- One sheet of the 55 mm stator stack in an eight-pole servo motor running at 3,000 rpm.
- Datum: shaft axis; angles from the right, top at 90°.
- Inside it turns a rotor 44.4 mm across, up to 0.025 mm off centre.
- Outside is an aluminium housing with a 74 mm bore, which is heated for assembly and must grip the stack when cold.
- Two 3 mm pins in the housing point inward at 90°. Their ends lie 35.5 mm from the axis, and they stop the stack from turning.
- Winding: twelve coils, one per tooth, 50 turns of wire 0.7 mm over its enamel. The winding needle needs a 2 mm lane.
- End insulators locate on the stack by three 1.4 mm pegs, 35.2 mm from the axis at 30°, 150° and 270°.
- Peak torque 7.1 N m.
- 2.2 million sheets a year.

At 3,000 rpm and four pole pairs the field alternates at 3,000 / 60 x 4 = 200 Hz, so the iron is split into 0.5 mm sheets of electrical steel. A progressive die suits 2.2 million a year.

The bore is 45.4 mm, which leaves 0.5 mm of air round the rotor. Twelve parallel teeth, 5.6 mm wide, leave slots that reach out to 33.4 mm from the axis. The slot mouth is 2.4 mm, just enough for the needle.

The outside is 74.1 mm, 0.1 mm over the housing's bore, for a shrink fit. A notch 3.1 mm wide with its floor at 35.4 mm takes the pins. It lies behind the top tooth, where the ring of iron is deepest. The three 1.6 mm peg holes also sit behind teeth and close to the rim, so they leave the flux a path on both sides.

The part in CadQuery (millimetres):

```python
"""Stator lamination."""

import math
import cadquery as cq

LEAD_IN = 0.5
HOUSING_W = 79
STATOR_SEAT_D = 74  # JS7
SHEET = 0.5
STATOR_GRIP = 0.1  # shrink fit; from about 100 C it may let go, and two pins take the torque
PIN = (3, 4)  # pressed through the housing under the label, into a notch behind the top tooth
PIN_NOTCH = (3.1, HOUSING_W / 2 - PIN[1] - 0.1)  # width, and its floor from the axis
STATOR_BORE = 45.4
SLOTS = 12
HALF_SLOT = math.radians(180 / SLOTS)
TOOTH_W = 5.6
SLOT_MOUTH = 2.4
SLOT_NECK = 23.6
SLOT_FROM = 24.3
SLOT_TO = 33.4
SLOT_R = 0.8
PEG_R = 35.2  # near the rim, so that the iron beside each hole is as wide as the tooth
PEG_HOLE = 1.6


def polar(radius, angle):
    return radius * math.cos(math.radians(angle)), radius * math.sin(math.radians(angle))


PEG_PLACES = [polar(PEG_R, 30 + 120 * k) for k in range(3)]


def slot_half_width(x, lining=0):
    """Half the width of a stator slot at x along its middle line, inside a lining."""
    return x * math.tan(HALF_SLOT) - (TOOTH_W / 2 + lining) / math.cos(HALF_SLOT)


SHOE_SLOPE = (SLOT_FROM - SLOT_NECK) / (slot_half_width(SLOT_FROM) - SLOT_MOUTH / 2)


def shoe_back(y, lining=0):
    """The x of the back of a tooth's shoe at y across the slot, inside a lining."""
    return SLOT_NECK + (y - SLOT_MOUTH / 2) * SHOE_SLOPE + lining * math.hypot(1, SHOE_SLOPE)


def slot_corners(mouth=SLOT_MOUTH):
    """A slot that lies along x, from inside the bore round its floor and back."""
    side = [(STATOR_BORE / 2 - 1, mouth / 2), (shoe_back(mouth / 2), mouth / 2), (SLOT_FROM, slot_half_width(SLOT_FROM)), (SLOT_TO, slot_half_width(SLOT_TO))]
    return [(x, -y) for x, y in side] + side[::-1]


def stator_slots(mouth=SLOT_MOUTH):
    slot = (
        cq.Workplane("XY")
        .polyline(slot_corners(mouth))
        .close()
        .extrude(SHEET)
        .edges("|Z and >X")
        .fillet(SLOT_R)
        .val()
    )
    return (
        cq.Workplane("XY")
        .polarArray(0, 180 / SLOTS, 360, SLOTS)
        .eachpoint(lambda loc: slot.moved(loc))
    )


pin_notch = (
    cq.Workplane("XY")
    .box(PIN_NOTCH[0], PIN[1], SHEET, centered=(True, False, False))
    .edges("|Z")
    .fillet(LEAD_IN / 2)
    .translate((0, PIN_NOTCH[1], 0))
)

lamination = (
    cq.Workplane("XY")
    .circle((STATOR_SEAT_D + STATOR_GRIP) / 2)
    .circle(STATOR_BORE / 2)
    .pushPoints(PEG_PLACES)
    .circle(PEG_HOLE / 2)
    .extrude(SHEET)
    .cut(pin_notch)
    .cut(stator_slots())
)

result = lamination
```
